Side member of a small satellite; 20 a year. x runs from the centreline, y up from the foot, depth in from the rail faces. A dispenser guides two rails, 8.5 mm square, 340.5 long, 100 over both, outer edges R1, and may push 1200 N. Behind the rails, walls offer M2 threads at x ±46, y 38, 77, 91, 142, 183, 206, 252, 264, and 2 mm dowels at y 55 and 290. A solar board, 1.2 thick, seats 4.1 deep, held by M1.6 x 4 screws at x ±38.5, y 69, 120, 170, 221, 261, 335.6, also (-38.5, 10.5), (32, 12). Two hinge brackets, at x 38.2, y 25.5 and 315, take M2 screws ±14.1 away; 2 mm latch pins stand at x 39.35, y 19.5 and 321. A 62 N cord, which holds a folded solar wing, enters at x 0, y 160; its spring unit hangs below by M2 screws at x -30, y 152.5 and 167.5, its release board by M1.6 screws at x 7, y 154 and 176. The folded wing's two flat cables need room at y 149, from x 20.5 and x -33 out to the rails, 14.4 wide and down to 5.7 deep. An M5 switch, 15 long, sits in one foot. Keep it light.

The rails slide in the dispenser and the small threads carry hinges, so I mill the frame in one piece from 7075 plate and hard-anodise it, with the threads and the latch pins' holes masked. Both rails are 8.5 mm square. The countersunk M2 heads lie 0.15 mm under the rail faces, so nothing catches.

Between the rails, ledges 6 mm wide and 4.4 mm deep carry the solar board, the hinge brackets and the latch pins; the depth lets the board's M1.6 screws hold by eight turns, save the one at x 32, which has only 2.4 mm of metal and holds by nearly seven. The middle is thinned to 2.4 mm and opened by three windows with 4.5 mm corners, which save mass. The bar left at the cord is 40 mm wide, against 7 to 12 mm for the others, because the spring unit hangs there and thrusts against the end of a slot.

A pocket for the switch's lead cuts into one rail and, where it meets the switch's hole, leaves about 40 mm². If that rail takes all 1200 N, it sees 30 MPa on average. The load runs 1.4 mm beside the middle of that section, and the bending brings its edge to about 75 MPa, still far below what 7075 bears.

CAD program (CadQuery, mm):

```python
"""Side frame. z points outward and the rail faces lie at z = 50, so a depth in the brief is 50 - z. The tensioner is the cord's spring unit."""

import cadquery as cq

PITCH = {1.6: 0.35, 2: 0.4, 2.5: 0.45, 3: 0.5, 5: 0.8}
CLEARANCE = {1.6: 1.8, 2: 2.2, 2.5: 2.7, 3: 3.2}
SUNK_HEAD = {1.6: 2.6, 2: 4.48, 2.5: 5.6}  # the whole cone; JCIS 10-70 class 1 for M1.6, else ISO 10642
SUNK_BELOW = {1.6: 0.1, 2: 0.15, 2.5: 0.15}  # under the face, so that the standard's largest head is still flush
SUNK_MOUTH = {d: head + 2 * SUNK_BELOW[d] for d, head in SUNK_HEAD.items()}
DOWEL_SLIP = 2.1
DOWEL_DEEP = 3.6
HALF, LENGTH, RAIL, RAIL_R = 50, 340.5, 8.5, 1
INNER = HALF - RAIL
LEDGE_X, LEDGE_TOP, BAR_UNDER = 35.5, 45.9, 43.5  # ledges and cross bars under the solar board
WEB_Y = (3, 339)
FRAME_WINDOWS = [(15, 72), (79, 140), (180, 328)]
WINDOW_R = 4.5
RAIL_SCREW_X, RAIL_SCREWS = 46, (38, 77, 91, 142, 183, 206, 252, 264)
RAIL_DOWELS = (55, 290)
PANEL_SCREW_X = 38.5
SIDE_SCREWS = [(s * PANEL_SCREW_X, y) for s in (-1, 1) for y in (69, 120, 170, 221, 261, 335.6)] + [(-PANEL_SCREW_X, 10.5), (32, 12)]  # low heads, under the stowed wing
CORD_Y, CORD_HOLE = 160, 4
WING_PITCH = 78
WING_Y = (8.5, 332)
WING_MID = sum(WING_Y) / 2
FLEX_Y = 149
LOOP_X, LOOP_W, LOOP_FLOOR = 20.5, 14.4, 44.3  # with the wing folded, one of its flat cables loops into this pocket
FOLD_LOOP_X = -33  # the other flat cable loops into a like pocket, which ends beside the tensioner's screw
ROOT_U = WING_PITCH / 2
HINGE_Y = 315
HINGES = (HINGE_Y, 2 * WING_MID - HINGE_Y)
BRACKET_SCREW = (-0.8, 14.1)
LATCH_U = 0.35
LATCH_Y = 6
LATCH_SEAT = (3.2, 2)
LATCH_GUIDE = 2.02
BURN_SCREWS = [(7, 154), (7, 176)]
TENSIONER = (0.1 - LEDGE_X, -12, 11)
TENSIONER_BOSS = (8.4, LEDGE_TOP - 0.1)
TENSIONER_SCREWS = (-30, 7.5)
TAIL_WINDOW = (-38.5, 5.8, 4.2)  # place, diameter, width of its neck
SWITCH_X = -(HALF - RAIL / 2)
SWITCH_L = 15
SWITCH_SLOT = (18, 25, 45.1)


def block(x0, x1, y0, y1, z0, z1, r=0):
    """A rectangle with corners of radius r, extruded along z."""
    body = cq.Workplane("XY").box(x1 - x0, y1 - y0, z1 - z0, centered=False).translate((x0, y0, z0))
    return body.edges("|Z").fillet(r) if r else body


BRACKET_SCREWS = [(ROOT_U + BRACKET_SCREW[0], y + s * BRACKET_SCREW[1]) for y in HINGES for s in (-1, 1)]
LATCHES = [(ROOT_U + LATCH_U, HINGES[0] + LATCH_Y), (ROOT_U + LATCH_U, HINGES[1] - LATCH_Y)]
TENSIONER_POINTS = [(TENSIONER_SCREWS[0], CORD_Y + s * TENSIONER_SCREWS[1]) for s in (-1, 1)]
LOOP_Y = (FLEX_Y - LOOP_W / 2, FLEX_Y + LOOP_W / 2)
RAIL_POINTS = [(s * RAIL_SCREW_X, y) for s in (-1, 1) for y in RAIL_SCREWS]
DOWEL_POINTS = [(s * RAIL_SCREW_X, y) for s in (-1, 1) for y in RAIL_DOWELS]

rail = block(INNER, HALF, 0, LENGTH, INNER, HALF).edges(">X and >Z").fillet(RAIL_R)
frame = (
    rail.union(rail.mirror("YZ"))
    .union(block(-INNER, INNER, *WEB_Y, INNER, LEDGE_TOP))
    .cut(block(-LEDGE_X, LEDGE_X, 0, LENGTH, INNER, BAR_UNDER))
)
for y0, y1 in FRAME_WINDOWS:
    frame = frame.cut(block(-LEDGE_X, LEDGE_X, y0, y1, INNER, HALF, WINDOW_R))

tail, window, neck = TAIL_WINDOW
half = TENSIONER_BOSS[0] / 2 + 0.1
frame = (
    frame.cut(block(SWITCH_X - 2, -LEDGE_X + 4, *SWITCH_SLOT[:2], INNER, SWITCH_SLOT[2], 1.5))  # way for the switch's lead
    .cut(block(LOOP_X, INNER, *LOOP_Y, LOOP_FLOOR, LEDGE_TOP, 2))
    .cut(block(-INNER, FOLD_LOOP_X, *LOOP_Y, LOOP_FLOOR, LEDGE_TOP, 2))
    .cut(block(-LEDGE_X, FOLD_LOOP_X, FLEX_Y, LOOP_Y[1], LOOP_FLOOR, LEDGE_TOP))  # this corner opens into the tensioner's slot
    .cut(block(-LEDGE_X, TENSIONER[1], CORD_Y - half, CORD_Y + half, INNER, LEDGE_TOP, 1.5))  # its end takes the thrust of the cord's spring
    .cut(block(tail, -LEDGE_X, CORD_Y - neck / 2, CORD_Y + neck / 2, INNER, LEDGE_TOP))
    .cut(cq.Workplane("XY", origin=(tail, CORD_Y, INNER)).circle(window / 2).extrude(LEDGE_TOP - INNER))
)

# holes from the rail faces
frame = (
    frame.copyWorkplane(cq.Workplane("XY", origin=(0, 0, HALF)))
    .pushPoints(RAIL_POINTS)
    .cskHole(CLEARANCE[2], SUNK_MOUTH[2], 90)
)

# holes from the ledges and cross bars
frame = (
    frame.copyWorkplane(cq.Workplane("XY", origin=(0, 0, LEDGE_TOP)))
    .pushPoints(TENSIONER_POINTS)
    .cskHole(CLEARANCE[2], SUNK_MOUTH[2], 90)
    .pushPoints(SIDE_SCREWS + BURN_SCREWS)
    .hole(1.6)
    .pushPoints(BRACKET_SCREWS)
    .hole(2)
    .pushPoints(LATCHES)
    .cboreHole(LATCH_GUIDE, *LATCH_SEAT)
    .pushPoints([(0, CORD_Y)])
    .hole(CORD_HOLE)
)

# dowel holes from the inner side
frame = (
    frame.copyWorkplane(cq.Workplane("XY", origin=(0, 0, INNER)))
    .pushPoints(DOWEL_POINTS)
    .circle(DOWEL_SLIP / 2)
    .cutBlind(DOWEL_DEEP)
)

# the switch's thread and its pilot hole, from the end of the rail
frame = (
    frame.copyWorkplane(cq.Workplane("XZ", origin=(SWITCH_X, 0, -SWITCH_X)))
    .pushPoints([(0, 0)])
    .hole(5, SWITCH_L + 2)
    .pushPoints([(0, 0)])
    .hole(5 - PITCH[5], SWITCH_L + 2 + 2 * PITCH[5])
)

result = frame
```
